Inside a robot's sheet-steel head, a rib on each side ties an upright shoulder plate to the floor and carries the edge of a curved cover. Seen from the side, take the corner where the plate's back meets the floor's top as datum. The cover's gasket needs a seat of 199 mm radius about a point 4 mm in front of the datum and 13 mm above it. Four M4 shoulder screws come in radially at 19, 38, 57 and 76° from the vertical, on a line 6 mm in from the head's side sheet, and engage 6 mm. When the arm hits its end stop, each rib is loaded with about 4.2 kN up or down along the plate. The head must be airtight. That makes 120 ribs a year.

The screws set the thickness. They enter the rib's edge, so with S235 plate 12 mm thick against the side sheet the M4 threads run down its middle with 4 mm of steel on each side. The same 12 mm is the gasket's seat.

A laser cuts the whole outline: a straight front for the shoulder plate, a straight foot for the floor, and the 199 mm arc between them, with a 13 mm straight at its lower end. The threads in the edge are 7.5 mm deep and are drilled in a jig, as they point four ways.

The middle does little work, so a window leaves a border of 28 mm, with corners rounded to 12. Its rim also gives a second line of weld to the side sheet. That weld must run right round without a gap, as the window lets the head's air in between rib and sheet, from where it would get out past the gasket. The rib's welds to plate and floor must be unbroken too, as air that passes them reaches the same gap. The upright border has 28 × 12 = 336 mm², and 4.2 kN along it gives about 13 MPa.

The part in FreeCAD (millimetres):

```python
"""Head rib, drawn flat: x runs toward the head's back, y up, and z through the thickness. The brief's datum lies at x = -91, y = 12. Where y and z are named together below, they are the head's own, and are x and y here."""

import FreeCAD as App
import Part
from FreeCAD import Vector
from math import ceil, radians, tan

SKIM = 1  # left on a plate that is faced after welding
DRILL_POINT = 140
PITCH = {2: 0.4, 2.5: 0.45, 3: 0.5, 4: 0.7, 5: 0.8, 6: 1, 8: 1.25, 20: 2.5}
COLUMN_D = 220
SHEET = 3
FRONT = -COLUMN_D / 2
FLOOR_T = 12
HEAD_H, HEAD_R = 230, 205
HEAD_CENTRE = (COLUMN_D / 2 - HEAD_R, HEAD_H - HEAD_R)  # y, z of the rounded back
COVER_T = 2
SPONGE_GAP = 4
SEAT_R = HEAD_R - COVER_T - SPONGE_GAP
COVER_RIB = (4, 19)
COVER_ENGAGED = 6
MOUNT_T = 15
MOUNT_BACK = FRONT + SHEET + SKIM + MOUNT_T
RIB_T, RIB_BORDER = 12, 28


def tap_drill(m, pitch):
    return round(m - pitch + 0.01, 1)


def tapped(m, engaged):
    """Tapped blind for a screw that goes in so far, drilled along -Z."""
    pitch = PITCH[m]
    thread = ceil(2 * (engaged + 1.5 * pitch)) / 2
    depth = thread + round(1.5 * pitch + 0.15, 1)
    pilot = tap_drill(m, pitch)
    point = pilot / 2 / tan(radians(DRILL_POINT / 2))
    thread_bore = Part.makeCylinder(m / 2, thread + 0.5, Vector(0, 0, -thread))
    pilot_bore = Part.makeCylinder(pilot / 2, depth - thread, Vector(0, 0, -depth))
    tip = Part.makeCone(0, pilot / 2, point, Vector(0, 0, -depth - point))
    return thread_bore.multiFuse([pilot_bore, tip]).removeSplitter()


ALONG_X = App.Rotation(Vector(0, 1, 0), 90)  # turns Z onto X


def head_side(radius, front, bottom):
    """The head seen from the side, in y and z: flat on top, then a quarter round down to the back."""
    y, z = HEAD_CENTRE
    side = Part.makeBox(y + radius - FRONT + 10, z + radius + 10, RIB_T, Vector(FRONT - 10, -10, 0))
    corner = Vector(y + radius, z + radius, RIB_T / 2)
    side = side.makeFillet(radius, [e for e in side.Edges if e.CenterOfMass.distanceToPoint(corner) < 0.01])
    return side.common(Part.makeBox(2 * COLUMN_D, 2 * HEAD_H, RIB_T, Vector(front, bottom, 0)))


def cover_screw_angles():
    count, pitch = COVER_RIB
    return [pitch * (k + 1) for k in range(count)]


def head_rib_holes():
    cutter = tapped(4, COVER_ENGAGED)
    holes = []
    for angle in cover_screw_angles():
        turn = App.Placement(Vector(*HEAD_CENTRE, RIB_T / 2), App.Rotation(Vector(0, 0, 1), 90 - angle))
        place = turn * App.Placement(Vector(SEAT_R, 0, 0), ALONG_X)
        holes.append(cutter.transformed(place.toMatrix()))
    return holes


def make_head_rib():
    window = head_side(SEAT_R - RIB_BORDER, MOUNT_BACK + RIB_BORDER, FLOOR_T + RIB_BORDER)
    window = window.makeFillet(12, [e for e in window.Edges if e.BoundBox.ZLength > RIB_T / 2])
    rib = head_side(SEAT_R, MOUNT_BACK, FLOOR_T).cut(window)
    for hole in head_rib_holes():
        rib = rib.cut(hole)
    return rib


result = make_head_rib()
Part.show(result)
```
